This is the right-hand leg of a router's moving gantry, 150 a year. Axes: x outward from the guide blocks' face, y back from the beam's front, z up from 11 mm above the base.

- Two guide blocks at y -70 and 80, z 159, each with four M5 threads, 36 x 32 mm.
- A cross tube end at y -40, z 20, with M10 threads at y -82 and 2. A 25 mm cable bundle comes out of its middle and must leave rearward near z 280.
- On top, at z 363, a beam seat: M8 at x 22 and 42, y 34 and 102; 6 mm dowels at x 32, y 54 and 82.

Worst case is a jammed cutter at z 331, with the full 2400 N drive thrust through this side, or with the X drive's 2500 N sideways, shared by both uprights. Stay above z -5 and within x 65. Dust must be kept off the cables, and the shape will be seen.

The part joins three faces and hides a cable, which suits an open box. It is sand-cast in A356: a 13 mm floor against the blocks, a rim about 8 to 9 mm thick, and a 16 mm top for the seat's threads. A 2 mm cover closes the outer side on six M4 screws. Milling it from plate would turn most of a 14 kg blank into chips.

A jam bends the upright with 2400 x (331 - 159) = 413 N m at the height of the guide blocks. The front and rear walls, 258 mm apart, take it as 1.6 kN each, about 3.5 N/mm². At the cable notch less moment is left, and the floor alone would carry it at about 2 N/mm².

A sideways jam bends the upright across its shallow depth and stresses it far more. Even if this side took all 2500 N, 2500 x (331 - 159) = 430 N m on a U section of about 13.4 cm³ gives 32 N/mm² at the rim's edge. That is under half of the 80 N/mm² or so at which even untreated A356 yields.

The outline spreads to cover both blocks and narrows to the seat. Draft is 1°, and the inner face and top have at least 3 mm to mill. Bolt heads sit on spot faces with 11 mm of metal under them. A slot between the tube bolts admits the bundle, and a notch in the rear wall lets it out.

Left bare, both would let dust in: the slot stands open for 22 mm above the 40 mm high tube end, and the notch is 35 x 58 mm round a 25 mm bundle. So each is closed with a plug of closed-cell foam, 20 mm thick and 3 mm oversize all round, with a 24 mm hole for the bundle and a slit to slip it over. Both go in before the cover, which presses on the one in the notch.

The part in CadQuery (millimetres):

```python
"""Right upright. The cables come in from the cross tube and leave through the back."""

import math
import cadquery as cq


def both(half, about=0):
    return (about - half, about + half)


PITCH = {3: 0.5, 4: 0.7, 5: 0.8, 6: 1, 8: 1.25, 10: 1.5}
CLEARANCE = {3: 3.4, 4: 4.5, 5: 5.5, 6: 6.6, 8: 9, 10: 11}
COUNTERBORE = {4: 8, 5: 10, 6: 11, 8: 15, 10: 18}
DOWEL_D, DOWEL_L = 6, 20  # ISO 2338 m6 in H7
LEAD_IN = 0.5
DRILL_POINT = 118
GUIDE_20 = dict(w=20, h=17.5, pitch=60, screw=5, sink=8.5, height=30, gap=4.6, block_w=44, block_l=77.5, along=36, across=32, thread=6, nipple=12)
Y_RAIL_Z = 725
GANTRY_Y, BEAM_Z = 2720, 1047
BEAM_BELOW = 104
UPRIGHT_BOTTOM = 566
BEAM_SEAT = dict(x0=-22, x1=85, y=68, l=124, t=14, sink=8.5)
UPRIGHT_H = BEAM_Z - BEAM_BELOW - BEAM_SEAT["t"] - UPRIGHT_BOTTOM
UPRIGHT_T = 53
UPRIGHT_OUTLINE = [(-120, 0), (72, 0), (152, 169), (128, UPRIGHT_H), (10, UPRIGHT_H), (-120, 206)]
UPRIGHT_WALL, UPRIGHT_FLOOR, UPRIGHT_TOP, UPRIGHT_GRIP, CAST_STOCK, DRAFT, CAST_FILLET = 9, 13, 16, 11, 3, 1, 4
Y_BLOCK_YS = (-70, 80)
SEAT_BOLTS = [(x, y) for x in (22, 42) for y in both(34)]
SEAT_DOWELS = [(32, y) for y in both(14)]
CABLE_WINDOW = dict(w=34, z0=5, z1=62, depth=24)
CABLE_NOTCH = dict(x=18, y0=118, y1=160, z0=248, z1=306)  # a foam plug closes the window and the notch round the cables
CROSS_TUBE = dict(w=120, h=40, wall=5)
CROSS_Y = GANTRY_Y - 40
TUBE_BOLT_Y = 42


def turned(*profile):
    """A cutter about z, pointing down, through (diameter, depth) corners that end on the axis."""
    corners = [(d / 2, -depth) for d, depth in profile]
    return cq.Workplane("XZ").polyline([(0, 0)] + corners).close().revolve(360, (0, 0, 0), (0, 1, 0)).val()


def drill_tip(d):
    return d / 2 / math.tan(math.radians(DRILL_POINT / 2))


def blind_tapped(size, depth):
    core, floor = size - PITCH[size], depth + 3 * PITCH[size]
    return turned((size, 0), (size, depth), (core, depth), (core, floor), (0, floor + drill_tip(core)))


def blind_dowel_hole(depth):
    core = DOWEL_D - 0.2
    return turned((DOWEL_D + 2 * LEAD_IN, 0), (DOWEL_D, LEAD_IN), (DOWEL_D, depth), (core, depth), (core, depth + 0.5), (0, depth + 0.5 + drill_tip(core)))


def beside(line, distance):
    """The corners of a closed line that runs at a distance to the left of a polygon."""
    points = [cq.Vector(*p) for p in line]
    up = cq.Vector(0, 0, 1)
    lefts = [up.cross((b - a).normalized()) for a, b in zip(points, points[1:] + points[:1])]
    pairs = zip(lefts[-1:] + lefts[:-1], lefts)
    return [(p + (a + b) * (distance / (1 + a.dot(b)))).toTuple()[:2] for p, (a, b) in zip(points, pairs)]


Y_BLOCK_SCREWS = [
    (y, z)
    for middle in Y_BLOCK_YS
    for y in both(GUIDE_20["along"] / 2, middle)
    for z in both(GUIDE_20["across"] / 2, Y_RAIL_Z - UPRIGHT_BOTTOM)
]
TUBE_BOLTS = [(y, CROSS_TUBE["h"] / 2) for y in both(TUBE_BOLT_Y, CROSS_Y - GANTRY_Y)]
UPRIGHT_HEAD = (0, BEAM_SEAT["y"], UPRIGHT_H)


def upright_cover_screws():
    """On the middle of the rim: near the four lower corners, and near the top of the two upper edges."""
    low_front, low_back, knee, top_back, top_front, shin = (cq.Vector(*p) for p in beside(UPRIGHT_OUTLINE, (UPRIGHT_WALL + 1) / 2))
    ends = ((low_front, shin), (low_back, knee), (knee, top_back), (top_back, knee), (top_front, shin), (shin, low_front))
    return [(a + (b - a).normalized() * 24).toTuple()[:2] for a, b in ends]


def upright_outline(inset, top, top_radius):
    """The outline moved inward, with its upper edge at a height."""
    corners = beside(UPRIGHT_OUTLINE, inset)
    for high, low in ((3, 2), (4, 5)):
        (y0, z0), (y1, z1) = corners[low], corners[high]
        corners[high] = (y0 + (y1 - y0) * (top - z0) / (z1 - z0), top)
    return (
        cq.Sketch()
        .polygon(corners + corners[:1])
        .vertices("not >Y")
        .fillet(CAST_FILLET + inset / 2)
        .reset()
        .vertices(">Y")
        .fillet(top_radius)
        .reset()
    )


def upright_casting():
    """The right upright as cast: open outward, with stock on the inner face and on the top."""
    pocket = (
        cq.Workplane("YZ", origin=(UPRIGHT_T, 0, 0))
        .placeSketch(upright_outline(UPRIGHT_WALL, UPRIGHT_H - UPRIGHT_TOP, 2 * CAST_FILLET))
        .extrude(UPRIGHT_FLOOR - UPRIGHT_T, taper=DRAFT)
        .faces("<X")
        .edges()
        .fillet(CAST_FILLET)
    )
    return (
        cq.Workplane("YZ", origin=(-CAST_STOCK, 0, 0))
        .placeSketch(upright_outline(0, UPRIGHT_H + CAST_STOCK + 1, 2))
        .extrude(UPRIGHT_T + CAST_STOCK, taper=DRAFT)
        .cut(pocket)
    )


def machined_upright():
    spot_face = UPRIGHT_FLOOR + 2 * CAST_FILLET
    sink = spot_face - UPRIGHT_GRIP
    inside = cq.Workplane("YZ", origin=(spot_face, 0, 0))
    head = cq.Workplane("XY", origin=UPRIGHT_HEAD)
    rim = cq.Workplane("YZ", origin=(UPRIGHT_T, 0, 0))
    dowel_hole = blind_dowel_hole(DOWEL_L / 2)
    cover_thread = blind_tapped(4, 10)
    return (
        upright_casting()
        .intersect(cq.Workplane("XY").box(2 * UPRIGHT_T, 2 * UPRIGHT_H, UPRIGHT_H, centered=(False, True, False)))
        .copyWorkplane(inside)
        .pushPoints(Y_BLOCK_SCREWS)
        .cboreHole(CLEARANCE[GUIDE_20["screw"]], COUNTERBORE[GUIDE_20["screw"]], sink)
        .copyWorkplane(inside)
        .pushPoints(TUBE_BOLTS)
        .cboreHole(CLEARANCE[10], COUNTERBORE[10], sink)
        .copyWorkplane(head)
        .pushPoints(SEAT_BOLTS)
        .hole(8, UPRIGHT_TOP + 2)
        .copyWorkplane(head)
        .pushPoints(SEAT_DOWELS)
        .cutEach(lambda loc: dowel_hole.moved(loc), True)
        .copyWorkplane(rim)
        .pushPoints(upright_cover_screws())
        .cutEach(lambda loc: cover_thread.moved(loc), True)
    )


window = (
    cq.Workplane("YZ")
    .center(CROSS_Y - GANTRY_Y, (CABLE_WINDOW["z0"] + CABLE_WINDOW["z1"]) / 2)
    .slot2D(CABLE_WINDOW["z1"] - CABLE_WINDOW["z0"], CABLE_WINDOW["w"], 90)
    .extrude(CABLE_WINDOW["depth"])
)
notch = (
    cq.Workplane("XY")
    .box(
        UPRIGHT_T - CABLE_NOTCH["x"],
        CABLE_NOTCH["y1"] - CABLE_NOTCH["y0"],
        CABLE_NOTCH["z1"] - CABLE_NOTCH["z0"],
        centered=False,
    )
    .translate((CABLE_NOTCH["x"], CABLE_NOTCH["y0"], CABLE_NOTCH["z0"]))
)

result = machined_upright().cut(window).cut(notch)
```
